- Closed, light-coloured floor over the base of an indoor test stand. It catches dropped screws and gives cameras a plain background.
- Datum: centre of the base, on top of its rails.
- It rests on a square of 40 mm rails, 1,080 mm over the outside, and on one 40 mm rail along x through the centre. That rail has an 8.2 mm slot along y = 0, which takes M4 slot nuts.
- Four posts, 40 x 40 mm, stand on the corners with their centres at x and y = ±520 mm.
- A fixed round stub, 37 mm in diameter, rises through the centre.
- A ring turns overhead. Its lowest point passes 18 mm above the rails.
- Load: tools laid down, about 20 N. Nobody stands on it.
- Ten a year.

The 18 mm under the turning ring limits the thickness. Plywood of 4 mm leaves 14 mm of air, and the rails carry the load round the rim and across the middle. A router cuts the outline and holes from one sheet, and white paint gives the plain background.

The panel is 1,080 mm square, flush with the rails. Each corner is notched 40.5 mm, which leaves 0.5 mm round the post, with a 3.5 mm radius in the inner corner. The centre hole is 40 mm, 1.5 mm clear of the stub all round.

Four 4.5 mm holes at x = ±150 and ±450 mm lie over the slot of the middle rail. The rim is not screwed down, so it can lift a little if the plywood warps. In return the deck needs only four screws.

The part in CadQuery (millimetres):

```python
"""Deck."""

import cadquery as cq

CLEAR = {2.5: 3.0, 3: 3.4, 4: 4.5, 5: 5.5, 6: 6.6, 8: 9.0}  # clearance holes
PROFILE, PROFILE_R = 40, 3
OPENING = 1000
TOP_RAIL_L = OPENING + 2 * PROFILE
DECK, DECK_PLAY = TOP_RAIL_L, 0.5
DECK_T, DECK_HOLE, DECK_PITCH = 4, 40, 300  # a cover on the base's rails
DECK_SCREWS = [(k * DECK_PITCH / 2, 0) for k in (-3, -1, 1, 3)]

corners = (
    cq.Workplane("XY")
    .rarray(DECK, DECK, 2, 2)
    .rect(2 * (PROFILE + DECK_PLAY), 2 * (PROFILE + DECK_PLAY))
    .extrude(DECK_T)
    .edges("|Z")
    .fillet(PROFILE_R + DECK_PLAY)
)

deck = (
    cq.Workplane("XY")
    .rect(DECK, DECK)
    .extrude(DECK_T)
    .cut(corners)
    .faces(">Z")
    .workplane(origin=(0, 0, DECK_T))
    .hole(DECK_HOLE)
    .pushPoints(DECK_SCREWS)
    .hole(CLEAR[4])
)

result = deck
```
